A 2 mm cord holds down the cap of a rover's camera tower, and this piece guides it over the top; the air inside can warm by 30 °C and then lifts the cap with about 90 N. The cap is flat and 120 mm across, with two M3 threads at (10, 46) and (−10, −46) mm from its centre, and the cord runs along y and leaves both edges steeply downward, about 76 degrees from level. Three adjusting screws sit in 9.5 mm wells on an 80 mm circle, the first on +x, and must stay within reach of a key. It works in sea water and sun, and two are made a year.

The cord must press on the whole cap without slipping off or rubbing on the tube's edge. Each side pulls with 45 / sin 76° = 46 N, which is light work for sintered nylon, and printing forms the curved groove directly.

A 6 mm base plate spreads the load. It is 122 mm long, so it reaches 1 mm past the cap at each end. It is 30 mm wide because the wells at 120 and 240 degrees begin 15.25 mm from the centre line. A round of 25 mm radius widens its middle, where no well is near.

A 10 mm ridge along y carries the cord in a groove 2.6 mm wide. It rises to 24 mm in the middle, so the cord turns partly there and partly at the ends instead of in one sharp bend. The ridge runs 2 mm past the plate at both ends, 126 mm in all, so that the groove's 5 mm round goes on to 87 degrees and the cord leaves it at 76, 2 mm outside the cap. End faces flush with the plate would cut off the round where it slopes 49 degrees, and the cord would turn the last 27 degrees over a bare edge that can fray it. A short cross rib braces the ridge sideways. Two M3 screws only keep the clip in place; the cord's pull presses it on to the cap.

CAD program (FreeCAD, mm):

```python
"""Top clip. The cap's centre is at x = y = 0, and its top, on which the clip lies, at z = TOWER_H."""

import FreeCAD as App
import Part
from FreeCAD import Vector

TUBE_D = 120
TOWER_H = 465
CLIP_W, CLIP_T, CLIP_H, CLIP_SCREW_Y = 30, 6, 24, 46
CLEARANCE = {2.5: 2.9, 3: 3.4, 4: 4.5, 5: 5.5, 8: 8.4}


def profile_yz(points, half_width):
    """A prism with the given (y, z) outline, half_width to each side of x = 0."""
    corners = [Vector(-half_width, y, z) for y, z in points]
    face = Part.Face(Part.makePolygon(corners + corners[:1]))
    return face.extrude(Vector(2 * half_width, 0, 0))


CLIP_SPOTS = [Vector(s * 10, s * CLIP_SCREW_Y, TOWER_H) for s in (-1, 1)]
CLIP_END = TUBE_D / 2 + 1
RIDGE_END = CLIP_END + 2  # far enough out for the whole round at the groove's end
CORD_TURN = Vector(0, CLIP_END, TOWER_H + CLIP_T + 2)

plate = Part.makeBox(CLIP_W, 2 * CLIP_END, CLIP_T, Vector(-CLIP_W / 2, -CLIP_END, TOWER_H))
upright = [e for e in plate.Edges if abs(e.CenterOfMass.z - TOWER_H - CLIP_T / 2) < 0.01]
plate = plate.makeFillet(2, upright)
disc = Part.makeCylinder(25, CLIP_T, Vector(0, 0, TOWER_H))

ridge = profile_yz([
    (-RIDGE_END, TOWER_H),
    (RIDGE_END, TOWER_H),
    (RIDGE_END, CORD_TURN.z + 0.5),
    (14, TOWER_H + CLIP_H),
    (-14, TOWER_H + CLIP_H),
    (-RIDGE_END, CORD_TURN.z + 0.5),
], 5)

ears = Part.makeBox(36, 8, CLIP_H - 3, Vector(-18, -4, TOWER_H))
ear_tops = [e for e in ears.Edges
            if abs(e.CenterOfMass.z - TOWER_H - CLIP_H + 3) < 0.01 and abs(e.CenterOfMass.y) < 0.01]
ears = ears.makeFillet(9, ear_tops)

# the cord's groove
groove = profile_yz([
    (-CLIP_END - 2, TOWER_H - 10),
    (-CLIP_END - 1, CORD_TURN.z - 1),
    (-14, TOWER_H + CLIP_H - 1),
    (14, TOWER_H + CLIP_H - 1),
    (CLIP_END + 1, CORD_TURN.z - 1),
    (CLIP_END + 2, TOWER_H - 10),
    (TUBE_D, TOWER_H + 50),
    (-TUBE_D, TOWER_H + 50),
], 1.3)
bends = [e for e in groove.Edges
         if abs(e.CenterOfMass.x) < 0.01 and abs(e.CenterOfMass.y) < CLIP_END + 1.5]
groove = groove.makeFillet(5, bends)

holes = [Part.makeCylinder(CLEARANCE[3] / 2, CLIP_T + 2, p - Vector(0, 0, 1)) for p in CLIP_SPOTS]

part = plate.multiFuse([disc, ridge, ears]).removeSplitter()
for cutter in [groove] + holes:
    part = part.cut(cutter)

result = part.removeSplitter()
Part.show(result)
```
